- Drives the output wheel of a strong servo; this is the most heavily loaded small gear in it.
- Datum: upper face of the wheel that it is fixed to, on the axis, measured downwards. That wheel is 2.3 thick and takes this part from below. The two are joined for good.
- Output wheel: 34 teeth, module 0.5, 20 degrees, shift -0.4, 11 mm away, from 2.65 to 6.85. Ratio 3.4 : 1.
- Runs free on a fixed, hardened 2 mm pin, between a thrust flange at -0.1 and a shim at 6.85.
- Another gear's hub leaves a radius of 4.2 here.
- Stall: 1.5 N m, 553 N at the teeth. Greased, up to 350 rpm.
- Bores this small cannot be ground by the maker.
- 5,000 a year.

At 3.4 : 1 the pinion has ten teeth. The shift of +0.4 keeps their feet from being noticeably undercut and suits the wheel's -0.4.

With 553 N on a 4.2 face at module 0.5, only case-hardened steel will do, so it is 16MnCr5. The full teeth are 4.55 long and cover the whole of the output wheel's face.

A hob cannot run out against a wheel, so the teeth are cut from end to end. Over the last 2.3 mm they are turned down to 5.3 across, and that stub is pressed into the wheel. Ten shortened teeth carry 1.5 N m at about 90 MPa, and the step behind them stops against the wheel.

The bore is reamed to 2.02 before hardening. That leaves room for it to close a little and still turn on the pin. There is 1.06 mm of steel between bore and tooth roots, and a 0.2 chamfer at both ends.

The model, in FreeCAD:

```python
"""Pinion 3."""

import math
import FreeCAD as App
import Part
from FreeCAD import Vector

LEAD_IN = 0.3  # chamfer at mouths and seats
RUNNING_FIT = 0.02  # play of a gear on its pin or in its bushes, with room for pressing and hardening
BACKLASH = 0.01  # off each tooth, and more off the wheels; with the fits, the arm has 0.5 degrees of play


class Gear:
    def __init__(self, module, teeth, shift, backlash=BACKLASH):
        self.module = module
        self.teeth = teeth
        self.shift = shift
        self.backlash = backlash


PRESSURE_ANGLE, ROOT_ROUND = 20, 0.25
PINION_3 = Gear(0.5, 10, 0.4)
TOPPING = 0.06  # off each outside diameter
WHEEL_3_H = 2.3
PINION_3_H = 4.55
FINE_LEAD_IN = 0.2  # where a wall is too thin for the full chamfer
STUB_3 = (5.3, WHEEL_3_H)  # diameter, height
PIN_D = 2
PINION_BORE = PIN_D + RUNNING_FIT

ORIGIN, UP = Vector(0, 0, 0), Vector(0, 0, 1)


def polar(radius, degrees):
    return Vector(radius * math.cos(math.radians(degrees)), radius * math.sin(math.radians(degrees)), 0)


def tip_d(gear):
    return gear.module * (gear.teeth + 2 + 2 * gear.shift) - TOPPING


def root_d(gear):
    return gear.module * (gear.teeth - 2.5 + 2 * gear.shift)


def flank(gear, tip, root):
    """One involute flank from root to tip, as radius and degrees from the tooth's middle."""
    pressure, pitch_d = math.radians(PRESSURE_ANGLE), gear.module * gear.teeth
    base_r = pitch_d / 2 * math.cos(pressure)
    thickness = gear.module * (math.pi / 2 + 2 * gear.shift * math.tan(pressure)) - gear.backlash
    at_base = thickness / pitch_d + math.tan(pressure) - pressure
    start = max(base_r, root / 2)
    radii = [start + (tip / 2 - start) * share for share in (0, 0.15, 0.4, 0.7, 1)]
    rolls = [math.acos(min(1, base_r / r)) for r in radii]
    return [(r, math.degrees(at_base - math.tan(a) + a)) for r, a in zip(radii, rolls)]


def spline(points):
    curve = Part.BSplineCurve()
    curve.interpolate(points)
    return curve.toShape()


def toothed(gear):
    """A gear's outline, with a tooth on +x. The roots are rounded, and straight up to the involutes."""
    tip, pitch = tip_d(gear), 360 / gear.teeth
    root = root_d(gear)
    foot_d = root + 2 * ROOT_ROUND * gear.module
    side = flank(gear, tip, foot_d)
    foot = side[0][1]
    rising, falling = [[polar(r, way * a) for r, a in side] for way in (-1, 1)]
    tooth = [
        Part.LineSegment(polar(foot_d / 2, -foot), rising[0]).toShape(),
        spline(rising),
        Part.Arc(rising[-1], Vector(tip / 2, 0, 0), falling[-1]).toShape(),
        spline(falling),
        Part.LineSegment(falling[0], polar(foot_d / 2, foot)).toShape(),
        Part.Arc(polar(foot_d / 2, foot), polar(root / 2, pitch / 2), polar(foot_d / 2, pitch - foot)).toShape(),
    ]
    edges = [edge.rotated(ORIGIN, UP, k * pitch) for k in range(gear.teeth) for edge in tooth]
    return Part.Face(Part.Wire(edges))


def rims(part, z, radius):
    """The circular edges of that radius at that height."""
    return [
        e for e in part.Edges
        if isinstance(e.Curve, Part.Circle)
        and abs(e.Curve.Center.z - z) < 1e-4
        and abs(e.Curve.Radius - radius) < 1e-4
    ]


def pinion(gear, height, stub):
    """A solid pinion on its chamfered stub, which stands on z = 0."""
    stub_d, stub_h = stub
    blank = Part.makeCylinder(stub_d / 2, stub_h)
    blank = blank.makeChamfer(LEAD_IN, rims(blank, 0, stub_d / 2))
    blank = blank.fuse(Part.makeCylinder(tip_d(gear), height, Vector(0, 0, stub_h)))
    # The seam of the round faces lies in a gap between teeth
    blank = blank.rotated(ORIGIN, UP, 180 / gear.teeth)
    return blank.common(toothed(gear).extrude(Vector(0, 0, stub_h + height))).removeSplitter()


total_h = WHEEL_3_H + PINION_3_H
part = pinion(PINION_3, PINION_3_H, STUB_3)
part = part.cut(Part.makeCylinder(PINION_BORE / 2, total_h + 2, Vector(0, 0, -1)))
part = part.makeChamfer(FINE_LEAD_IN, rims(part, 0, PINION_BORE / 2) + rims(part, total_h, PINION_BORE / 2))

result = part
Part.show(result)
```
